Fan modules slide into the rear of a switch in a row, and are changed while it runs. A fixed wall is needed after each one: 20,000 a year.

Sizes in mm; x0 is the wall's face toward the next module (+x), y runs from the port face, z from the underside.
- Floor top at z1.21, rivets of 2.4 at x-4.6,y458/508.
- Cover underside at z42.79; at three walls in five it has an M3 screw at x-4.6,y513.
- Module sides run at x0.2 and x-7.4.
- The module on the -x side carries a spring leaf that needs the space from its side to x-0.91, round z22.2. The leaf's barb is 3.5 high and reaches 0.93 further toward +x. Its tip points rearward and rests at y506.
- The wall must hold that barb against a pull to the rear, and let it spring back when the leaf is pressed.
- Free length: y445 to 518.7.

The latch leaf decides the section. It needs open space beside its own module and a thin wall to hook into, so I use a channel that opens toward that module. The web lies at x = -0.91 to 0, and flanges of 7.2 mm reach back along floor and cover. The flange edges and the web's outer face guide the modules on both sides with 0.2 mm of play.

Galvanised steel of 0.91 mm suits the barb, whose 0.93 mm reach just fills the web. A window 8 mm long and 5.5 mm high ends at y = 506.7. It gives the barb 0.7 mm of play lengthwise and 1 mm above and below.

The channel runs from y = 448 to 518.6. Two rivet holes fix it to the floor, and an extruded M3 collar in the top flange takes the cover's screw.

At 20,000 a year it comes from a progressive die, then is tumbled to take the burr off edges that hands and modules touch.

The model, in CadQuery:

```python
"""Fan divider."""

import cadquery as cq

DEPTH = 520
HEIGHT = 43.7
SKIN = 0.91
FLOOR = 1.21
BEND_R = 0.8
ROOF = HEIGHT - SKIN
COLLAR = {3: 1, 4: 1.3}
RIVET_HOLE = 2.5
CATCH_PLAY = 0.7
FAN_FLANGE = 7.2
FAN_WALL_Y = 448
FAN_RIVET_YS = (458, 508)
FLANGE_HOLE, REAR_SCREW_Y, WALL_END = 4.6, 513, DEPTH - FLOOR - 0.2
FAN_Z = 21
BARB_W = 3.5
BARB_L = 6
BARB_Y = -20


def bent_block(x, low, high, r):
    """A block from the flange tips to x, with its two edges at x rounded."""
    return (
        cq.Workplane("XZ", origin=(0, WALL_END, 0))
        .moveTo(-FAN_FLANGE, low)
        .lineTo(x, low)
        .lineTo(x, high)
        .lineTo(-FAN_FLANGE, high)
        .close()
        .extrude(WALL_END - FAN_WALL_Y)
        .edges("|Y and >X")
        .fillet(r)
    )


def divider(rivet_ys, d=3):
    """A channel between two rear bays; x = 0 is the web's outer face."""
    channel = bent_block(0, FLOOR, ROOF, BEND_R + SKIN).cut(
        bent_block(-SKIN, FLOOR + SKIN, ROOF - SKIN, BEND_R)
    )
    rivet_holes = (
        cq.Workplane("XY", origin=(0, 0, FLOOR))
        .pushPoints([(-FLANGE_HOLE, y) for y in rivet_ys])
        .circle(RIVET_HOLE / 2)
        .extrude(SKIN)
    )

    # Extruded and tapped hole.
    top = cq.Workplane("XY", origin=(-FLANGE_HOLE, REAR_SCREW_Y, ROOF))
    collar = top.circle((d + SKIN) / 2).extrude(-(SKIN + COLLAR[d]))
    bore = top.circle(d / 2).extrude(-(SKIN + COLLAR[d]))
    return channel.cut(rivet_holes).union(collar).cut(bore)


seat = DEPTH + BARB_Y + BARB_L + CATCH_PLAY
latch_seat = cq.Workplane("XY").box(SKIN, BARB_L + 2, BARB_W + 2).translate(
    (-SKIN / 2, seat - (BARB_L + 2) / 2, FLOOR + FAN_Z)
)

result = divider(FAN_RIVET_YS).cut(latch_seat)
```
